Please design the cover for the opening under a drone's hub. It keeps spray and fingers off the power board, but water that gets into the hub must find its way out.

Take z = 0 at the upper face of the bottom plate, which is 2 mm thick and has a round opening of 160 mm. Six M3 threads in that plate face down, at radius 92 and every 60° from 0°. A drain tube of 69.2 mm outside diameter comes down the centre to z = -10. Round it, three bosses with 2.3 mm pilot holes at radius 38.5, at 0°, 120° and 240°, end at z = -8.4; the cover has to hold them down. The payload's mount moves below, so stay above z = -12, or above z = -14 within radius 45, and inside radius 110 because of the batteries.

Loads are slight: the pull of small screws, and air. Fifty a year.

The cover must close a 160 mm opening, hold the drain tube's bosses and let water out. A shallow dish does this. I print it in PA12, since 50 a year don't pay for a mould.

The floor is 1.6 mm thick and lies from z = -10 to -8.4, so its upper face meets the three bosses. Screws pass up through 3.4 mm holes into them; their heads are 2.4 mm high and reach z = -12.4, within the z = -14 allowed there. The central hole is 69.8 mm wide and leaves 0.3 mm round the tube.

A flange 2.8 mm thick lies against the plate and laps the opening's edge by 6 mm. Only at the six threads does it grow into rounded tabs, out to radius 98, each with a 3.4 mm hole for an M3 screw. Six 3 mm drain holes at radius 70 stand near the outer edge of the flat floor.

The model, in FreeCAD:

```python
"""Belly cover."""

import math
import FreeCAD as App
import Part
from FreeCAD import Vector

ARMS = range(6)
FIRST_ARM, ARM_PITCH = -90, 60
CLEAR = {2.2: 2.6, 2.5: 2.9, 2.9: 3.4, 3: 3.4, 4: 4.5}
PLATE_T = 2
BELLY_HOLE = 160
STANDOFF_R = 92
WALL = 1.6
THROAT_R = 33
FUNNEL_SCREW_R = 38.5
BELLY_R, BELLY_Z, BELLY_FLANGE_Z, BELLY_RIM_R = 98, -10, -4.8, 86
DRAIN_R, DRAIN_D = 70, 3


def sin(angle):
    return math.sin(math.radians(angle))


def cos(angle):
    return math.cos(math.radians(angle))


def polar(r, angle, across=0):
    return r * cos(angle) - across * sin(angle), r * sin(angle) + across * cos(angle)


def arm_angle(k):
    return FIRST_ARM + k * ARM_PITCH


def bay_angle(k):
    return arm_angle(k) + ARM_PITCH / 2


def on_spokes(r, y=None, arms=ARMS):
    """Places on the hub: one on each spoke's centre line, or a pair either side of it."""
    return [polar(r, arm_angle(k), side) for k in arms for side in ((-y, y) if y else (0,))]


FUNNEL_SCREWS = [polar(FUNNEL_SCREW_R, 120 * i) for i in range(3)]
STANDOFFS = [polar(STANDOFF_R, bay_angle(k)) for k in ARMS]


def posts(places, d, z0, z1):
    return [Part.makeCylinder(d / 2, z1 - z0, Vector(x, y, z0)) for x, y in places]


def turn_z(points):
    """Revolves a profile of (z, diameter) about Z."""
    corners = [Vector(d / 2, 0, z) for z, d in points]
    profile = Part.Face(Part.makePolygon(corners + corners[:1]))
    return profile.revolve(Vector(0, 0, 0), Vector(0, 0, 1), 360)


def slot(x0, x1, r, z0, z1):
    """A round-ended bar along X, with its end centres at x0 and x1."""
    a, b = Vector(x0, -r, z0), Vector(x1, -r, z0)
    c, d = Vector(x1, r, z0), Vector(x0, r, z0)
    edges = [
        Part.LineSegment(a, b).toShape(),
        Part.Arc(b, Vector(x1 + r, 0, z0), c).toShape(),
        Part.LineSegment(c, d).toShape(),
        Part.Arc(d, Vector(x0 - r, 0, z0), a).toShape(),
    ]
    return Part.Face(Part.Wire(edges)).extrude(Vector(0, 0, z1 - z0))


dish, neck = BELLY_HOLE - 4, 2 * (THROAT_R + WALL + 0.3)
part = turn_z([(BELLY_Z, neck), (BELLY_Z, dish - 10), (BELLY_FLANGE_Z, dish), (BELLY_FLANGE_Z, 2 * BELLY_RIM_R), (-PLATE_T, 2 * BELLY_RIM_R), (-PLATE_T, dish), (BELLY_Z + WALL, dish - 11.5), (BELLY_Z + WALL, neck)])

tab = slot(BELLY_RIM_R, STANDOFF_R, BELLY_R - STANDOFF_R, BELLY_FLANGE_Z, -PLATE_T)
tabs = [tab.rotated(Vector(0, 0, 0), Vector(0, 0, 1), bay_angle(k)) for k in ARMS]
part = part.multiFuse(tabs).removeSplitter()

holes = posts(STANDOFFS, CLEAR[3], BELLY_Z, 0)
holes += posts(FUNNEL_SCREWS, CLEAR[2.9], BELLY_Z, 0)
holes += posts(on_spokes(DRAIN_R), DRAIN_D, BELLY_Z, 0)  # the hub is drained, not sealed
part = part.cut(holes)

result = part
Part.show(result)
```
